We need the post that carries a robot arm above a trolley. Heights are from the shop floor, x from the middle, depths from the post's back face.

It stands on a plate at 60 and is closed by a cap at 987, both welded. Allow for 1.5 kN m of bending, which covers an emergency stop. A sheet skin fits its 120 width. Depth: 85 at most.

- Sides: a 20 mm axle crosses at height 125, depth 42; M6 at depth 24, heights 585 and 913.
- Back: a connector plate centred at 360 needs a 72 × 100 opening and M5 at ±43, ±57 from its middle; M6 at 590 and 750; a regulator, M14 × 1.5, at 250; a 14 mm grommet at x = 21, height 450.
- Front: 25 mm grommets at x = ±21, height 210; a 14 mm one at height 250; M5 at x = 36, height 780.

Cables run inside.

Stock box section answers nearly everything: a closed shape for bending and twist, flat faces for the fittings and room for cables. I take 120 × 80 × 6 in S235, sawn to 927 mm. Folding and seam-welding a post would add work for no gain.

The weakest section is at the connector opening, where 72 mm of the back wall is missing. The section modulus left there is about 29,400 mm³, so 1.5 kN m gives 51 MPa, under a quarter of yield. The opening has 9 mm corner radii, so that it doesn't start a crack.

The 6 mm wall holds M5 and M6 threads directly, so no nuts are needed inside, where no hand reaches. The axle passes through 22 mm holes with 1 mm of room all round, so the post doesn't have to line up with the axle's own supports. Window and holes are cut before welding, while the tube is easy to clamp.

The model, in CadQuery:

```python
"""Column core. z is the height above the shop floor. The back face lies at y = 294, and depths run from it toward -y."""

import cadquery as cq

CAB_Z = 48
FLOOR_T = 12
COLUMN_BACK = 294
CORE_W, CORE_D, CORE_T, CORE_R, CAP_T = 120, 80, 6, 10, 12
CORE_PORT, CORE_PORT_X, CORE_PORT_Z, AIR_INLET_Z, AIR_INLET_D = 25, 21, 210, 250, 14
PANEL_Z = 360
WINDOW = (72, 100, 9)
PANEL_SCREWS = [(x, y) for x in (43, -43) for y in (57, -57)]
CLIP_X = 50
CLIP_Z = 780
CLIP_FOOT = 14
PENDANT_PORT, PENDANT_PORT_Z = 14, 450
KNOB_Y = 270
KNOB_Z = (585, 913)
TOP_Z = 1011
TOP_T = 12
WHEEL_D = 250
AXLE_Y = 252
AXLE_D = 20
REEL_POSTS = (590, 750)
FLOOR_Z = CAB_Z + FLOOR_T
TOP_UNDER = TOP_Z - TOP_T
CORE_TOP, CORE_Y = TOP_UNDER - CAP_T, COLUMN_BACK - CORE_D / 2
AXLE_Z = WHEEL_D / 2
KNOB_SPOTS = [(KNOB_Y, z) for z in KNOB_Z]

SIDE = cq.Workplane("YZ", origin=(-CORE_W / 2, 0, 0)).plane
FRONT = cq.Workplane("XZ", origin=(0, COLUMN_BACK - CORE_D, 0)).plane
BACK = cq.Workplane("XZ", origin=(0, COLUMN_BACK, 0)).plane
PANEL_SEAT = cq.Workplane("XZ", origin=(0, COLUMN_BACK, PANEL_Z)).plane

bore = (
    cq.Workplane("XY", origin=(0, CORE_Y, FLOOR_Z))
    .rect(CORE_W - 2 * CORE_T, CORE_D - 2 * CORE_T)
    .extrude(CORE_TOP - FLOOR_Z)
    .edges("|Z").fillet(CORE_R - CORE_T)
)
core = (
    cq.Workplane("XY", origin=(0, CORE_Y, FLOOR_Z))
    .rect(CORE_W, CORE_D)
    .extrude(CORE_TOP - FLOOR_Z)
    .edges("|Z").fillet(CORE_R)
    .cut(bore)
)

# axle and knob holes, through both sides
core = core.cut(cq.Workplane(SIDE).center(AXLE_Y, AXLE_Z).circle(AXLE_D / 2 + 1).extrude(CORE_W))
core = core.cut(cq.Workplane(SIDE).pushPoints(KNOB_SPOTS).circle(6 / 2).extrude(CORE_W))

# front wall
for d, spots in [
    (CORE_PORT, [(-CORE_PORT_X, CORE_PORT_Z), (CORE_PORT_X, CORE_PORT_Z)]),
    (PENDANT_PORT, [(0, AIR_INLET_Z)]),
    (5, [(CLIP_X - CLIP_FOOT, CLIP_Z)]),
]:
    core = core.cut(cq.Workplane(FRONT).pushPoints(spots).circle(d / 2).extrude(-(CORE_T + 1)))

# back wall
for d, spots in [
    (PENDANT_PORT, [(CORE_PORT_X, PENDANT_PORT_Z)]),
    (6, [(0, z) for z in REEL_POSTS]),
    (AIR_INLET_D, [(0, AIR_INLET_Z)]),
]:
    core = core.cut(cq.Workplane(BACK).pushPoints(spots).circle(d / 2).extrude(CORE_T + 1))

# panel screws and window
core = core.cut(cq.Workplane(PANEL_SEAT).pushPoints(PANEL_SCREWS).circle(5 / 2).extrude(CORE_T + 1))
window_w, window_h, window_r = WINDOW
core = core.cut(
    cq.Workplane(PANEL_SEAT).rect(window_w, window_h).extrude(CORE_T + 1).edges("|Y").fillet(window_r)
)

result = core
```
